A battery stands on the floor of a sheet metal tray in a cleaning robot. One tray wall limits it on one side; a stop is needed on each of the other three. A strap holds it down.

- Battery: 132 × 186 mm on plan, 160 mm high, 5.6 kg, with a plastic case. It is lifted out upward, often in a hurry.
- Each stop's face stands 0.5 mm from the battery.
- The tray floor has two M5 threads for each stop. They are 24 mm apart, on a line parallel to the battery's side and 16.5 mm from it.
- A hard set-down may throw the battery sideways at 3 g, which puts 165 N on one stop.
- Spray and condensation occur. 450 stops a year.

An angle does this job: a foot on the floor and an upright leg beside the battery. It is cut from 2 mm 5052-H32 sheet, folded once with a 2 mm inside radius, tumbled and anodised. Tumbling matters because a plastic case slides past the edges.

The foot points away from the battery, so its screws stay within reach with the battery in. It carries two 5.5 mm holes, 16 mm behind the leg's face. The leg's face is 44 mm wide and rises 28 mm above the floor, which is enough to catch the case while the battery still lifts out freely. The free corners are rounded to 3 mm.

With the full 165 N at the leg's top edge, the moment in the foot is 165 × 27 = 4,460 N mm. Through the screw holes, 33 × 2² / 6 = 22 mm³ sees about 203 MPa, just above yield, so the hardest knock may bend the stop slightly.

The model, in build123d:

```python
"""Battery stop."""

from math import atan2, degrees, hypot, radians, tan
from build123d import *

DOWN = (Align.CENTER, Align.CENTER, Align.MAX)
BOTH = (-1, 1)


def on(face, points):
    return [face * Pos(u, v, 0) for u, v in points]


FLAT = Location()
CLEAR = {3: 3.4, 4: 4.5, 5: 5.5, 6: 6.6, 8: 9}
TRAY_T = 2
STOP_L, STOP_LEG, STOP_HOLES = 44, 26, [(-16, -12), (-16, 12)]


def outline(points, face=FLAT):
    """A sketch through (u, v) or (u, v, corner radius)."""
    with BuildSketch(Plane(face)) as sketch:
        Polygon(*[p[:2] for p in points], align=None)
        for u, v, radius in (p for p in points if len(p) == 3):
            fillet(sketch.vertices().sort_by_distance((u, v, 0))[0], radius)
    return sketch.sketch


def oblong(u0, u1, v0, v1, *radius):
    return [(u0, v0, *radius), (u1, v0, *radius), (u1, v1, *radius), (u0, v1, *radius)]


def sheet(face, points, t):
    """Sheet of thickness t that lies behind the face."""
    extrude(outline(points, face), amount=t, dir=-Plane(face).z_dir)


def flange(face, a, b, angle, t, leg, relief=0, radius=None):
    """Folds a leg from the edge a-b (the sheet lies to its left), away from the face if the angle is positive.
    leg is its length, or its outline from the middle of the sharp corner. Gives the leg's face."""
    r, width = radius or t, hypot(b[0] - a[0], b[1] - a[1])
    edge = face * Pos((a[0] + b[0]) / 2, (a[1] + b[1]) / 2, 0) * Rot(0, 0, degrees(atan2(b[1] - a[1], b[0] - a[0])) - 90)
    centre = -r - t if angle > 0 else r
    setback = abs(centre * tan(radians(angle / 2)))
    with Locations(edge * Pos(0, 0, -t / 2)):
        Box(2 * setback, width + 2 * relief, t, mode=Mode.SUBTRACT)
    if relief:
        with Locations(*[edge * Pos(0, s * (width + relief) / 2, -t / 2) for s in BOTH]):
            Box(2 * setback + t, relief, t, mode=Mode.SUBTRACT)
    root = outline(oblong(0, t, -width / 2, width / 2), edge * Pos(-setback, 0, 0) * Rot(0, 90, 0))
    revolve(root, Axis((edge * Pos(-setback, 0, centre)).position, Plane(edge).y_dir * angle), abs(angle))
    if not isinstance(leg, list):
        leg = [(leg, -width / 2, 3), (leg, width / 2, 3)]
    folded = edge * Rot(0, angle, 0)
    sheet(folded, [(setback, -width / 2), *leg, (setback, width / 2)], t)
    return folded


def holes(spots, d, depth):
    with Locations(*spots):
        Cylinder(d / 2, depth, align=DOWN, mode=Mode.SUBTRACT)


foot = Pos(0, 0, TRAY_T)
with BuildPart() as stop:
    sheet(foot, [(-STOP_LEG, -STOP_L / 2, 3), (-TRAY_T, -STOP_L / 2), (-TRAY_T, STOP_L / 2), (-STOP_LEG, STOP_L / 2, 3)], TRAY_T)
    flange(foot, (-TRAY_T, -STOP_L / 2), (-TRAY_T, STOP_L / 2), -90, TRAY_T, STOP_LEG)
    holes(on(foot, STOP_HOLES), CLEAR[5], TRAY_T)

result = stop.part
```
